Children and parents tighten this piece by hand, with up to 3 N m, to clamp a toy car's chassis. It runs on a plastic rod with a 3 mm pitch thread, 23.6 mm over the crests and 20.6 mm at the root, and bears on a flat strip 41 mm wide. Twelve studs may stand on that strip, 4.5 mm across and 2.5 high on a 32 mm circle about the rod, and the piece must seat over them whichever way round it is put on. Each rod takes two: the first is pushed over the studs, where it can't turn, and the second is tightened at the rod's other end, on a face without studs. The edge of the next pin head is 21.5 mm from the rod's axis. The maker wants 20,000 a year straight from simple two-part moulds.

A full inside thread needs an unscrewing core, so this one has a single turn of 340°. Two mould halves can meet on a helix along its crest and pull straight apart, and the ABS nut leaves the mould finished.

One turn is enough. At friction 0.3, 3 N m pulls about 330 N, which gives 2 MPa of shear at the thread's root and 4 MPa on its flank. The rest of the bore is plain, 24 mm at its narrowest, and centres the nut on the rod's crests. The thread, which reaches nearly all the way round, keeps its tilt under 1°.

The nut is 41 mm across, which clears the pin head by 1 mm, and 10 mm thick. Each face has twelve blind holes 4.2 mm deep, so either side seats over the studs. Twenty shallow flutes, 0.5 mm deep, give small fingers a grip.

The part in build123d (millimetres):

```python
"""Nut."""

from math import radians, tan
from build123d import *

WIDTH = 41  # strips, pin heads, hubs and nuts
LAYER = 5
HOLE_CIRCLE = 32
HOLES = 12
HOLE = 4.7
HOLE_EDGE = 0.25  # breaks the mouths of the holes and bore, and the nut's outer edges
DRAFT = 1
BORE_DRAFT = 0.75
FLANK = 30
LEAD = 3
NUT_HEIGHT = 2 * LAYER
NUT_MAJOR = 24  # a plain bore, which guides the nut on the rod's crests
NUT_MINOR = 21
NUT_CREST = 0.76
NUT_THREAD = 340  # degrees: under one turn, it leaves a two-plate mould finished; 3 N m give 2 MPa of shear and 4 on its flank
NUT_HOLE_DEPTH = 4.2
FLUTES = 20
FLUTE_RADIUS = 12
FLUTE_DEPTH = 0.5
UP = (Align.CENTER, Align.CENTER, Align.MIN)


def lean(height, angle=DRAFT):
    """How far a drafted wall moves over its height."""
    return height * tan(radians(angle))


def hole_ring(depth, start=0, edge=0):
    """The twelve small holes round the bore, from their mouths at z = 0 upward; edge breaks each mouth."""
    mouth = HOLE / 2 + lean(depth, BORE_DRAFT)
    with BuildPart() as tool:
        with PolarLocations(HOLE_CIRCLE / 2, HOLES, start):
            Cone(mouth, HOLE / 2, depth, align=UP)
            if edge:
                Cone(mouth + edge, mouth - edge, 2 * edge, align=UP)
    return tool.part


def nut_helix():
    """The middle line of the nut's thread; it crosses the nut's middle plane on -X."""
    rise = LEAD * NUT_THREAD / 360
    with BuildLine() as path:
        Helix(LEAD, rise, NUT_MINOR / 2, center=(0, 0, -rise / 2))
    return path.line.rotate(Axis.Z, (360 - NUT_THREAD) / 2)


face = NUT_HEIGHT / 2
mouth = NUT_MAJOR / 2 + lean(face - HOLE_EDGE, BORE_DRAFT)
bore = [(NUT_MAJOR / 2, 0), (mouth, face - HOLE_EDGE), (mouth + HOLE_EDGE, face), (0, face)]
buried = mouth + HOLE_EDGE  # the thread's flanks run on into the wall
root = NUT_CREST / 2 + lean(buried - NUT_MINOR / 2, FLANK)
path = nut_helix()
with BuildPart() as nut:
    with BuildSketch():
        Circle(WIDTH / 2)
        with PolarLocations(WIDTH / 2 + FLUTE_RADIUS - FLUTE_DEPTH, FLUTES, 180 / FLUTES):
            Circle(FLUTE_RADIUS, mode=Mode.SUBTRACT)
    extrude(amount=face, both=True, taper=DRAFT)
    levels = nut.edges().group_by(Axis.Z)
    chamfer(levels[0] + levels[-1], HOLE_EDGE)
    with BuildSketch(Plane.XZ):
        Polygon(*bore, *[(r, -z) for r, z in bore[::-1] if z], align=None)
    revolve(axis=Axis.Z, mode=Mode.SUBTRACT)
    with BuildSketch(Plane.XZ.rotated((0, 0, (360 - NUT_THREAD) / 2)).shift_origin((0, 0, (path @ 0).Z))):
        Polygon((NUT_MINOR / 2, -NUT_CREST / 2), (buried, -root), (buried, root), (NUT_MINOR / 2, NUT_CREST / 2), align=None)
    sweep(path=path, is_frenet=True)
    with Locations(Rotation(0, 0, 0), Rotation(180, 0, 0)), Locations((0, 0, -face)):
        add(hole_ring(NUT_HOLE_DEPTH, edge=HOLE_EDGE), mode=Mode.SUBTRACT)

result = nut.part
```
